- Job: outer skin for the middle of a plotter's hollow beam. One piece covers the top half, a second the bottom half.
- Datum: the beam's left end, its mid-height and the outer face of its back. The beam is 142 mm high.
- End sections: the left one stops at 170.4 mm, the right one starts at 391.6 mm. Both have notches 4.2 mm wide and 3 mm deep on 8 mm pitch, centred 11 to 59 mm from mid-height on the back, and 12 to 60 mm forward of the datum on top and bottom.
- A slot 13 mm high runs along mid-height of the back and must stay open.
- A front strip covers the edge from 65 to 68 mm forward.
- An inner wall is glued to the inside of the back and bridges both seams.
- Load: 60 N along the beam if the drive stalls.
- Indoors, dry. Two a year.

The piece has to close half the beam's back and its top or bottom, so an angle with one fold does it. I cut it from 3 mm card by laser, score the fold and glue it. The crease is drawn with a 3 mm inside radius.

The back leg starts 6.5 mm from mid-height, so two pieces leave the 13 mm slot between them. The other leg is 65 mm deep and ends behind the front strip. The body is 220.8 mm long, which leaves 0.2 mm for glue at each seam.

Each end has fourteen fingers, seven on each leg, 3.8 mm wide and 3 mm long. They drop into the 4.2 mm notches with 0.2 mm a side and line the faces up. They don't carry tension; the inner wall glued across the seam does. In the piece itself, 60 N over about 370 mm² is 0.16 MPa, so 3 mm is chosen for folding and handling.

CAD program (build123d, mm):

```python
"""Shell middle. The origin is at the piece's mid-length, 281 mm from the beam's left end, at the beam's mid-height and on the outer face of its back.
x runs from mid-height toward the fold, y along the beam and z forward."""

from build123d import *

T = 3
FOLD_R = T  # each fold is scored from outside, and glue is run into the open score; the crease is drawn round
SEAM = 0.2  # glued joint between two panels
BEAM_H = 142
BEAM_D = 68
STAGE_L = 550
SHELL_SEAMS = (169, 393)  # from the beam's left end; the blanks fit a bed of 600 x 300
FINGER_W = 4  # of the joints at these seams
FINGER_L = 3
SLOT_W = 13


def folded(span, flap, y0, y1, start=None):
    """A web on XY, span wide, with a flap folded up at each side. With start, the web begins at that x and has only its +x flap."""
    half = span / 2
    with BuildPart() as fold:
        with BuildSketch(Plane.XZ.offset(-y1)):
            with BuildSketch() as outside:
                Rectangle(span, flap, align=(Align.CENTER, Align.MIN))
                fillet(outside.vertices().group_by(Axis.Y)[0], FOLD_R + T)
            with BuildSketch(mode=Mode.SUBTRACT) as inside:
                with Locations((0, T)):
                    Rectangle(span - 2 * T, flap, align=(Align.CENTER, Align.MIN))
                fillet(inside.vertices().group_by(Axis.Y)[0], FOLD_R)
            if start is not None:
                with Locations((start, 0)):
                    Rectangle(half - start, flap, align=(Align.MIN, Align.MIN), mode=Mode.INTERSECT)
        extrude(amount=y1 - y0, dir=(0, -1, 0))
    return fold.part


NOTCHED, FINGERED = (FINGER_L - SEAM) / 2, (FINGER_L + SEAM) / 2  # the end sections reach past a seam; the middle one ends short of it, and has the fingers
SECTIONS = [(0, SHELL_SEAMS[0] + NOTCHED), (SHELL_SEAMS[0] + FINGERED, SHELL_SEAMS[1] - FINGERED), (SHELL_SEAMS[1] - NOTCHED, STAGE_L)]
SECTION_L = [end - start for start, end in SECTIONS]


def fingers(more, *sides):
    """A cut across the shell's fingers, along its back and along these flaps."""
    bend = FOLD_R + T
    steps = [bend + (2 * k + 1.5) * FINGER_W for k in range(int((BEAM_D - T - bend) / FINGER_W / 2))]
    with BuildSketch(Plane.XZ) as cut:
        with Locations(*[(side * (BEAM_H / 2 - step), T / 2) for side in sides for step in steps]):
            Rectangle(FINGER_W + more, T)
        with Locations(*[(side * (BEAM_H - T) / 2, step) for side in sides for step in steps]):
            Rectangle(T, FINGER_W + more)
    return cut.sketch


half = SECTION_L[1] / 2
with BuildPart() as shell:
    add(folded(BEAM_H, BEAM_D - T, -half, half, start=SLOT_W / 2))
    extrude(fingers(-SEAM, 1), amount=half + FINGER_L, both=True)

result = shell.part
```
